- One sheet of a small motor's rotor core. The stack is 26 mm long and turns at up to 8,200 rpm.
- Datum: the rotor's axis.
- Shaft: a knurl, 4.1 across, must grip every sheet.
- Outside: two magnet arcs with a 20.8 mm bore.
- The commutator has five bars, so there are five coils. Each slot takes 90 wires of 0.3 mm inside a 0.2 mm lining, laid in from outside by machine.
- The field in the iron goes through about 137 full cycles a second at full speed, so losses matter.
- A motor needs the full stack, at 60,000 motors a year.

The field alternates, so the core is built from thin insulated sheets. M400-50A at 0.5 mm is an ordinary grade, and 26 mm takes 52 of them, over three million a year. That is work for a progressive die, with the shaft hole guiding the strip.

The outside is 20, leaving 0.4 of air to the magnets. Five teeth, 2.8 wide and parallel, separate the slots. Each slot has about 25 mm² for 6.4 mm² of copper plus lining and the gaps that machine winding leaves. About 1.5 of iron remains between slot and shaft.

The teeth spread at the rim to collect the field and keep the wire in. The slot's mouth is 2 wide, plenty for a 0.3 wire. Corners inside the slot are rounded by 0.4, which is kinder to the lining and the punch.

The bore is 4.02, so the 4.1 knurl bites into every sheet.

CAD program (FreeCAD, mm):

```python
"""Lamination. Insulated electrical steel"""

import FreeCAD as App
import Part
from FreeCAD import Vector

KNURL_PRESS = 0.08
CORE_KNURL_D = 4.1
ROTOR_D = 20
SLOTS = 5
LAMINATION_T = 0.5
TOOTH_W, SLOT_FOOT, SLOT_SHOULDER, SLOT_NECK, SLOT_MOUTH, SLOT_R = 2.8, 3.4, 8, 9.1, 2, 0.4


def slot_corners():
    """One winding slot about +X: its corners from the mouth round to the mouth."""
    turn = App.Rotation(Vector(0, 0, 1), 180 / SLOTS)
    flank = [turn.multVec(Vector(along, -TOOTH_W / 2, 0)) for along in (SLOT_FOOT, SLOT_SHOULDER)]
    half = [(p.x, p.y) for p in flank] + [(SLOT_NECK, SLOT_MOUTH / 2), (ROTOR_D / 2 + 0.3, SLOT_MOUTH / 2)]
    return half[::-1] + [(x, -y) for x, y in half]


def slot():
    """That slot with its corners rounded, as deep as the lamination."""
    points = [Vector(x, y, 0) for x, y in slot_corners()]
    outline = Part.Face(Part.makePolygon(points + points[:1]))
    cutter = outline.extrude(Vector(0, 0, LAMINATION_T))
    corners = [e for e in cutter.Edges
               if e.BoundBox.ZLength > LAMINATION_T / 2 and e.CenterOfMass.x < ROTOR_D / 2]
    return cutter.makeFillet(SLOT_R, corners)


def star(outside):
    """The rotor's toothed section."""
    cutter = slot()
    section = Part.makeCylinder(outside / 2, LAMINATION_T)
    for i in range(SLOTS):
        section = section.cut(cutter.rotated(Vector(0, 0, 0), Vector(0, 0, 1), i * 360 / SLOTS))
    return section


lamination = star(ROTOR_D)
lamination = lamination.cut(Part.makeCylinder((CORE_KNURL_D - KNURL_PRESS) / 2, LAMINATION_T))

result = lamination
Part.show(result)
```
